- One of two equal halves of the hollow column that carries a painting robot. The halves meet along the middle of the column's front and back.
- Datum: the column's axis, x forward, y to the left.
- Below: a flat steel floor plate. Above: a flat steel plate, 372 mm square, whose underside is 413 mm higher. Both are joined permanently to the column.
- The robot's M12 screws come through the upper plate and end 12 mm below it, at (152, ±122) and (−142, ±146) mm. They must stay clear of the column.
- Load on the whole column: 3.4 kN·m of bending, for a moment, at an end stop. In normal work stiffness counts, as any tilt shows at the gun.
- Painted booth, 5 to 45 °C. 600 halves a year.

For stiffness I want the widest box that fits between the robot's screws. A 280 mm square leaves 6 mm to the front screws. The rear ones sit diagonally off the corners and clear them by about 5.6 mm, but only because the corners are round, with an outer radius of 14 mm.

Each half is a channel, 280 mm wide and 140 mm deep, laser cut from 6 mm S235 and bent twice. An open channel comes off the press brake freely, while a box folded from one sheet would close round the tool. Both halves are the same piece, turned by 180°.

Strength is no issue. The closed box, with its round corners, has a section modulus of about 572,000 mm³, so 3.4 kN·m gives 6 MPa. The inner bend radius of 8 mm is more than the thickness, which is gentle on the sheet. The ends are cut square at 413 mm and are welded to both plates.

The part in CadQuery (millimetres):

```python
"""Column half."""

import cadquery as cq

PEDESTAL_H = 434
FLOOR_T = 10
COLUMN, COLUMN_T, COLUMN_BEND = 280, 6, 8
TOP_PLATE_T = 11
COLUMN_H = PEDESTAL_H - FLOOR_T - TOP_PLATE_T

inside = COLUMN - 2 * COLUMN_T

bore = (
    cq.Workplane("XY")
    .center(0, -inside / 4)
    .rect(inside, inside / 2)
    .extrude(COLUMN_H)
    .edges("|Z and <Y")
    .fillet(COLUMN_BEND)
)

channel = (
    cq.Workplane("XY")
    .center(0, -COLUMN / 4)
    .rect(COLUMN, COLUMN / 2)
    .extrude(COLUMN_H)
    .edges("|Z and <Y")
    .fillet(COLUMN_BEND + COLUMN_T)
    .cut(bore)
)

result = channel
```
